On top of a vehicle's drive motor a cable arrives level and its cores turn down into the housing; this part covers that bend and holds the cable. It closes on a flat base whose outline is a 26 mm circle narrowing to a 13 mm wide neck that ends 20.5 mm from the circle's centre. The 8.5 mm jacket lies along the neck, its axis 4.2 mm above the base, in saddles of 7.4 mm at 7.5 and 12 mm from the centre. The cores go down 4 mm behind the centre. Two M3 x 14 screws stand 9.2 mm to either side and need 7 to 8 mm of their length below the base's face. Dust must stay out, and the cable moves with a suspension. 2,000 a year.

Glass-filled nylon is stiff enough to keep squeezing a cable, and the hollow shape with its ribs comes out of a two-plate mould in one shot.

Inside, two ribs face the base's saddles. Each has an arch of 7.4 mm, so the screws press the 8.5 mm jacket in by 1.1 mm and the ribs take the pull before it reaches the cores. At the neck's end the opening is 8.3 mm, just tight on the jacket, against dust. That alone doesn't keep dust out, since the rim lies dry on the base and the mouth is in two halves: silicone sealant goes round the rim and the jacket before the screws are tightened.

The cap is 10 mm high with a low crown on top, which leaves the cores room to bend. Side walls are about 2 mm. The crown is solid, so the roof under it is 3.3 mm thick, and the blocks round the screw holes are nearly 3 mm or more; these cool last and may leave slight sink marks. If the marks on top disturb, the hollow can go 1.5 mm deeper under the crown. The screws sit in notches with floors 6.5 mm above the rim, so 7.5 mm of each M3 x 14 reaches below it.

Outer sides lean by 2 degrees and the parting line is the rim, so nothing needs a slide. Three shallow grooves run round the neck.

CAD program (CadQuery, mm):

```python
"""Cable cap."""

import math
import cadquery as cq

DRAFT = 1
CAP_DRAFT = 2
CAP_D = 26
CAP_H = 10
CAP_WALL = 1.8
NECK_L, NECK_W, CROWN_D, CROWN_H, GROOVES_X, GROOVE_W, GROOVE_DEEP = 20.5, 13, 19, 1.5, (13, 15.7, 18.4), 1, 0.6
CAP_SCREW_Y, CAP_HOLE, NOTCH_W, NOTCH_FLOOR = 9.2, 3.4, 6.8, 6.5
CABLE_D = 8.5
CABLE_GRIP = 0.2
CABLE_H = 4.2
CLAMP_XS, CLAMP_T, CLAMP_D = (7.5, 12), 1.2, 7.4  # two ribs of cap and base, which the screws draw into the jacket


def level(z):
    return cq.Workplane("XY", origin=(0, 0, z))


def cap_outline(inset=0):
    """A round head that narrows to the neck."""
    angle = math.atan2(NECK_W / 2, NECK_L) + math.acos(CAP_D / 2 / math.hypot(NECK_L, NECK_W / 2))
    r, end = CAP_D / 2 - inset, NECK_L - inset
    w = (r - end * math.cos(angle)) / math.sin(angle)
    tangent = (r * math.cos(angle), r * math.sin(angle))
    return (
        cq.Sketch()
        .segment((tangent[0], -tangent[1]), (end, -w))
        .segment((end, -w), (end, w))
        .segment((end, w), tangent)
        .arc(tangent, (-r, 0), (tangent[0], -tangent[1]))
        .assemble()
        .vertices(">X")
        .fillet(1)
        .reset()
    )


def notches(wall=0):
    """The two screw notches, grown by a wall."""
    y = CAP_SCREW_Y + NOTCH_W / 2
    return (
        cq.Sketch()
        .push([(0, -y), (0, y)])
        .rect(NOTCH_W + 2 * wall, 2 * NOTCH_W + 2 * wall)
        .reset()
        .vertices()
        .fillet(1 + wall)
        .reset()
    )


def arch(x, d, height):
    """The cap's way for the cable at x: round on top, and open below."""
    return (
        cq.Workplane("YZ", origin=(x, 0, 0))
        .moveTo(-d / 2 - 0.15, 0)
        .lineTo(d / 2 + 0.15, 0)
        .lineTo(d / 2, height)
        .threePointArc((0, height + d / 2), (-d / 2, height))
        .close()
    )


def cap_hollow():
    """The room for the leads, the cable's mouth and the screw holes, less the clamp's ribs."""
    roof = CAP_H - CAP_WALL
    hollow = (
        level(0)
        .placeSketch(cap_outline(CAP_WALL + 0.3))
        .extrude(roof, taper=CAP_DRAFT)
        .cut(level(roof).placeSketch(notches(1.2)).extrude(-roof, taper=DRAFT))
        .edges(">Z")
        .fillet(CAP_WALL / 3)
    )
    hollow = hollow.union(
        level(0)
        .pushPoints([(0, -CAP_SCREW_Y), (0, CAP_SCREW_Y)])
        .circle((CAP_HOLE + 0.2) / 2)
        .extrude(NOTCH_FLOOR, taper=DRAFT)
    )
    for x in CLAMP_XS:
        rib = level(roof).center(x, 0).rect(CLAMP_T + 0.2, CAP_D).extrude(-roof, taper=DRAFT)
        hollow = hollow.cut(rib).union(arch(x, CLAMP_D, CABLE_H).extrude(CLAMP_T, both=True))
    return hollow.union(arch(NECK_L, CABLE_D - CABLE_GRIP, CABLE_H - CABLE_GRIP).extrude(-NECK_L / 4))


grooves = (
    level(CAP_H / 2)
    .pushPoints([(x, 0) for x in GROOVES_X])
    .box(GROOVE_W, CAP_D, CAP_H)
    .cut(level(0).placeSketch(cap_outline(GROOVE_DEEP)).extrude(CAP_H - GROOVE_DEEP, taper=CAP_DRAFT))
)
crown = (
    cq.Workplane("XZ")
    .polyline([(0, CAP_H), (CAP_D / 2 - 1.2, CAP_H), (CROWN_D / 2, CAP_H + CROWN_H), (0, CAP_H + CROWN_H)])
    .close()
    .revolve(360, (0, 0, 0), (0, 1, 0))
)
cap = (
    level(0)
    .placeSketch(cap_outline())
    .extrude(CAP_H, taper=CAP_DRAFT)
    .edges(">Z")
    .fillet(0.6)
    .union(crown)
    .cut(grooves)
    .cut(level(CAP_H + CROWN_H).placeSketch(notches()).extrude(NOTCH_FLOOR - CAP_H - CROWN_H, taper=DRAFT))
    .cut(cap_hollow())
)

result = cap
```
